The front arms of a toy drone hang low and meet the ground on landing. Each needs something under it that takes the landing. Datum: the arm's hinge axis at x = 0, its underside there at z = 0; the rotor is at x = 102; mm.

- The ground is at z = -7.2.
- The arm's underside is level to x = 12, falls to z = -2.8 at x = 66 and stays there. The arm is 17.6 wide at its waist and about 22 at its ends.
- The arm has holes for 1.4 x 5 tapping screws at x = 29 and 54, on its centre line.
- Motor air leaves through an opening at x = 70 to 91, 7.2 wide. The motor nearly fills it: a gap on each side, about 1 mm wide to x = 81 and 0.2 mm beside the motor's sleeve from there on, leaves the air some 25 mm². A guard bar under it reaches z = -4.2. The air must get out.
- Landings on stone and concrete, with knocks of 10 N.
- Every gram costs flight time.
- Yearly need: 200,000.

Stone floors and thin walls point to polypropylene: it dents and springs back where a stiffer plastic would crack. I mould a shallow tray with 0.85 mm walls, about 90 mm long and 21 wide, whose rim follows the slope of the arm. The edge of the sole is rounded by 3 mm, so it slides over a joint in the floor. The sole tilts by 1° and touches near the rotor end.

Two wells take the screws. Each head bears 1 mm below the arm, so 4 mm of thread enters it, and stays well above the ground.

Four slots, 20 x 2 mm, lie under the motor's opening. Together they open 157 mm². The arm's opening has 21 x 7.2 = 151 mm², but the motor leaves only about 25 mm² of it free. The slots open six times that and add about (25 / 157)² = 3% to the pressure loss, so the skid doesn't throttle the air. Slots, wells and walls all draw the same way, and the tool needs no slide.

The part in FreeCAD (millimetres):

```python
"""Skid."""

import math

import FreeCAD as App
import Part
from FreeCAD import Vector

DRUM_D = 23
FRONT_Z = 7.2
FRONT_RISE = -2
THIN = 1.0
SKID_WALL = 0.85
DRAFT = 0.7
SMALL_CLEAR = 1.6
SMALL_BORE = 3.0
RAMP = (12, 66)  # the arm climbs or falls between these
COVER_SAG = 0.8
LIP_T = 1.0
OUTLET_X, OUTLET_L, OUTLET_W, OUTLET_ROWS = 80, 20, 2, (-4.8, -1.6, 1.6, 4.8)  # the air that cools the motor leaves through the skid
SKID_X, SKID_W, SKID_CORNER, SKID_EDGE, SKID_TILT, SKID_SCREW_X = (8, 98), 21, 7, 3, 1, (29, 54)  # a skid under each front arm


def slope(degrees):
    return math.tan(math.radians(degrees))


def pin(d, z0, z1, draft=0.0, at=(0, 0)):
    """A boss or hole that is d across at z0, and narrows toward z1 by its draft."""
    height = abs(z1 - z0)
    end = d / 2 - height * slope(draft)
    base = Vector(*at, z0)
    axis = Vector(0, 0, math.copysign(1, z1 - z0))
    return Part.makeCone(d / 2, end, height, base, axis) if draft else Part.makeCylinder(d / 2, height, base, axis)


def slab(profile, y0, y1):
    """An (x, z) outline drawn across from y0 to y1."""
    points = [Vector(x, y0, z) for x, z in profile]
    return Part.Face(Part.makePolygon(points + points[:1])).extrude(Vector(0, y1 - y0, 0))


def slot(length, width, z0, z1, at=(0, 0)):
    x, y = at
    r = width / 2
    c = length / 2 - r
    a, b = Vector(x - c, y - r, z0), Vector(x + c, y - r, z0)
    d, e = Vector(x + c, y + r, z0), Vector(x - c, y + r, z0)
    outline = Part.Wire([
        Part.LineSegment(a, b).toShape(),
        Part.Arc(b, Vector(x + c + r, y, z0), d).toShape(),
        Part.LineSegment(d, e).toShape(),
        Part.Arc(e, Vector(x - c - r, y, z0), a).toShape(),
    ])
    return Part.Face(outline).extrude(Vector(0, 0, z1 - z0))


def lift(x, rise):
    return rise * min(max((x - RAMP[0]) / (RAMP[1] - RAMP[0]), 0), 1)


def ramp(rise, z=0.0, reach=150):
    """All that lies under a face that climbs with the arm."""
    return slab([(-reach, z), (RAMP[0], z), (RAMP[1], z + rise), (reach, z + rise), (reach, -reach), (-reach, -reach)], -reach, reach)


def cover_z(x, rise):
    """Underside of the arm's cover."""
    return lift(x, rise - COVER_SAG)


def rounded_rectangle(length, width, radius, z):
    x, y = length / 2 - radius, width / 2 - radius
    corners = [(x, y, 0), (-x, y, 90), (-x, -y, 180), (x, -y, 270)]
    arcs = [Part.makeCircle(radius, Vector(cx, cy, z), Vector(0, 0, 1), a, a + 90) for cx, cy, a in corners]
    edges = []
    for arc, following in zip(arcs, arcs[1:] + arcs[:1]):
        start = arc.valueAt(arc.LastParameter)
        end = following.valueAt(following.FirstParameter)
        edges += [arc, Part.LineSegment(start, end).toShape()]
    return Part.Wire(edges)


def skid_form(inset=0.0):
    length = SKID_X[1] - SKID_X[0]
    sole = App.Placement(Vector(SKID_X[1] - SKID_EDGE, 0, -FRONT_Z), App.Rotation(Vector(0, 1, 0), SKID_TILT))
    sole = sole * App.Placement(Vector(SKID_EDGE - length / 2, 0, inset), App.Rotation())
    l, w, r = length - 2 * inset - 0.5, SKID_W - 2 * inset - 0.5, SKID_CORNER - inset
    height = FRONT_Z + 3
    flare = height * slope(2.5)
    bottom = rounded_rectangle(l, w, r, 0)
    top = rounded_rectangle(l + 2 * flare, w + 2 * flare, r + flare, height)
    form = Part.makeLoft([bottom, top], True, True)
    form = form.makeFillet(SKID_EDGE - inset, [e for e in form.Edges if e.CenterOfMass.z < 0.01])
    return form.transformed(sole.toMatrix())


def skid_seat(x):
    return cover_z(x, FRONT_RISE) - THIN


skid = skid_form().cut(skid_form(SKID_WALL))
for x in SKID_SCREW_X:
    boss = pin(SMALL_BORE + 2 * LIP_T, 1, -FRONT_Z, -DRAFT, (x, 0))
    skid = skid.fuse(boss.common(skid_form(THIN / 2))).removeSplitter()
    skid = skid.cut(pin(SMALL_BORE, skid_seat(x), -FRONT_Z - 1, -DRAFT, (x, 0)))
    skid = skid.cut(pin(SMALL_CLEAR, skid_seat(x), 2, at=(x, 0)))
for y in OUTLET_ROWS:
    skid = skid.cut(slot(OUTLET_L, OUTLET_W, -DRUM_D, DRUM_D, (OUTLET_X, y)))
skid = skid.common(ramp(FRONT_RISE - COVER_SAG))

result = skid.removeSplitter()
Part.show(result)
```
